- Seals the joint between a flat steel connector panel and the cast box behind it, to IP65, against coolant and oil mist.
- It lies in a groove in the box's flange, 10 mm wide and 1.6 mm deep. The groove's middle line is a rectangle of 188 × 176 mm with 14 mm corner radii.
- The panel closes flat on the flange, metal to metal.
- Eight M6 screws outside the groove press the joint, about 100 mm apart.
- The joint is opened for repairs, so the seal must come out whole and go back in.
- One to a machine, 300 machines a year.

The joint closes on metal, so groove depth and rubber thickness alone set the squeeze. A 2 mm sheet in a 1.6 mm groove is pressed by 0.4 mm, or 20%.

Rubber hardly changes volume, so it needs room to spread. A band 6 mm wide has a section of 12 mm² in a groove of 16 mm², which leaves a quarter free. A band that filled the groove would hold the panel off the flange.

The band follows the groove's middle line as one closed ring with no joint to leak, and its corners follow the groove's radii so that it lies without folds. NBR withstands oil and coolant. Cutting from flat sheet suits a plain ring of constant thickness and needs no mould.

The part in CadQuery (millimetres):

```python
"""Gasket."""

import cadquery as cq

GASKET_WAY = (188, 176, 14)
GASKET_W = 6
GASKET_T = 2


def rounded_plate(more):
    """A plate whose outline lies more / 2 outside the gasket's middle line."""
    return (
        cq.Workplane("XY")
        .rect(GASKET_WAY[0] + more, GASKET_WAY[1] + more)
        .extrude(GASKET_T)
        .edges("|Z")
        .fillet(GASKET_WAY[2] + more / 2)
    )


gasket = rounded_plate(GASKET_W).cut(rounded_plate(-GASKET_W))

result = gasket
```
